Players see and touch this part: the right half of the glossy shroud round a ball launcher's swivel drive. It hides the drive's case and keeps fingers off a cable that climbs in front of it.

Measured from the swivel axis (y to the rear, z from the hinge below, widths from the middle plane):
- the case is 38.5 mm out at the sides and front, and narrows to 28 at y = 103;
- the cable reaches 47.5 mm ahead of the axis;
- a web on the turning elbow sweeps a 48 mm radius up to z = 128, and a wider one above;
- the case offers a seat with a pilot for a 2.9 mm screw at y = -23.5, z = 102, 35 mm out, and a 4.2 mm hole through its wall at y = 80, z = 116;
- air slots in the case's side, between y = 46 and 97, must stay open; the top one runs from y = 78 to the rear and reaches up to z = 87.5.

It carries no load but knocks. It must come off for service without disturbing the drive. Yearly need: 3,000.

Nothing here bears load, so the part is a single wall in glossy ABS, 2.5 mm thick and thinning to 2.1 at the rear edge, open at top, bottom and rear. Its inside stands 40 mm out, 1.5 mm off the case, and 51.5 mm ahead of the axis. That leaves 4 mm in front of the cable and 3.5 mm beyond the elbow's web.

The upper edge drops towards the front, to z = 126 at the nose, because the web swings wider above z = 128. The lower edge slopes up to the rear, and passes 4 mm above the case's top air slot.

One screw holds the half, so it comes off quickly. A cone-shaped dimple takes the wall in to the case's seat at 35 mm and sinks the screw's head below the surface. One screw would let the cover turn, so a 4 mm peg near the tail enters the case's hole. A solid peg, on a wall of 2.3 mm there, would leave a sink mark on the glossy face. So the peg has a 2 mm core hole, 5 mm deep from its tip, which ends level with the wall's inside and leaves about 1 mm of plastic round it, less than half the wall. Peg, dimple and wall all draw sideways, and the mould needs no side core.

The part in FreeCAD (millimetres):

```python
"""Pan cover right."""

import math
import FreeCAD as App
import Part
from FreeCAD import Vector

THIN = 2.5
DRAFT = 1
SCREW_PASS = 3.2
CASE_WAIST = 45
COVER_HALF, COVER_NOSE, COVER_R, COVER_TAIL = 42.5, -54, 31, (31, 110)
COVER_SIDE = ((-58, 41), (-36, 41), (0, 65, 80), (110, 103), (110, 150), (42, 146, 300), (-12, 137, 200), (-58, 125))
DIMPLE, DIMPLE_SEAT, COVER_PEG = (-23.5, 102), 37.5, (80, 116)
PX = Vector(1, 0, 0)
NX = Vector(-1, 0, 0)


def tan(degrees):
    return math.tan(math.radians(degrees))


def outline(points, z=0):
    """A closed outline through (u, v) or (u, v, corner radius)."""
    corners = [Vector(p[0], p[1], z) for p in points]
    runs = []  # the points of each corner: one if sharp, start, middle and end if round
    for i, p in enumerate(points):
        corner = corners[i]
        if len(p) == 2:
            runs.append([corner])
            continue
        r = p[2]
        back = (corners[i - 1] - corner).normalize()
        ahead = (corners[(i + 1) % len(corners)] - corner).normalize()
        half_angle = back.getAngle(ahead) / 2
        reach = r / math.tan(half_angle)
        middle = (back + ahead).normalize() * (r / math.sin(half_angle) - r)
        runs.append([corner + back * reach, corner + middle, corner + ahead * reach])
    edges = []
    for i, run in enumerate(runs):
        if len(run) == 3:
            edges.append(Part.Arc(*run).toShape())
        edges.append(Part.LineSegment(run[-1], runs[(i + 1) % len(runs)][0]).toShape())
    return Part.Wire(edges)


def narrowed(points, d):
    """The points of a counter-clockwise outline, moved in by d."""
    moved = []
    for i, p in enumerate(points):
        before, after = points[i - 1], points[(i + 1) % len(points)]
        a = Vector(p[0] - before[0], p[1] - before[1], 0).normalize()
        b = Vector(after[0] - p[0], after[1] - p[1], 0).normalize()
        k = d / (1 + a.dot(b))
        u, v = p[0] - (a.y + b.y) * k, p[1] + (a.x + b.x) * k
        turn = 1 if a.cross(b).z > 0 else -1
        moved.append((u, v, *[r - turn * d for r in p[2:]]))
    return moved


def both_sides(half):
    return [*half, *[(-p[0], *p[1:]) for p in half[::-1] if p[0]]]


def across(points, x0, x1, draft=DRAFT):
    """A (y, z) outline drawn from x0 to x1; it narrows by the draft as it goes."""
    length = x1 - x0
    root = outline(points)
    tip = outline(narrowed(points, length * tan(draft)), length)
    body = Part.makeLoft([root, tip], True, True)
    body.Placement = App.Placement(Vector(x0, 0, 0), App.Rotation(Vector(1, 1, 1), 120))
    return body


def upright(points, z0, z1):
    """An (x, y) outline drawn from z0 to z1."""
    return Part.Face(outline(points, z0)).extrude(Vector(0, 0, z1 - z0))


def pin(at, way, d, length, draft=DRAFT):
    """A boss, peg or cored hole: d across at its root, narrowing by the draft."""
    return Part.makeCone(d / 2, d / 2 - length * tan(draft), length, Vector(*at), way)


def cover_body(inset):
    half, nose, (tail_x, tail_y) = COVER_HALF - inset, COVER_NOSE + inset, COVER_TAIL
    plan = [(0, nose), (half, nose + half * tan(4), COVER_R - inset), (half, CASE_WAIST, 60), (tail_x - 1 - inset, tail_y + 6 + inset)]
    return upright(both_sides(plan), 30 - inset, 160 + inset)


def dimple(out):
    y, z = DIMPLE
    return Part.makeCone(4 + 0.4 * out, 11.4 + 1.7 * out, 5.5 + out, Vector(DIMPLE_SEAT - out, y, z), PX)


def cover_half():
    half = cover_body(0).cut(cover_body(THIN))
    half = half.common(across(COVER_SIDE, 0, 50))
    half = half.fuse(dimple(THIN).common(cover_body(THIN / 2))).removeSplitter()
    half = half.fuse(pin((35, *COVER_PEG), NX, 4, 6)).removeSplitter()
    half = half.cut(pin((29, *COVER_PEG), PX, 2, 5))  # cored from its tip, against a sink mark on the outside
    half = half.cut(dimple(0))
    return half.cut(Part.makeCylinder(SCREW_PASS / 2, 10, Vector(30, *DIMPLE), PX))


half = cover_half()

result = half.mirror(Vector(0, 0, 0), PX)
Part.show(result)
```
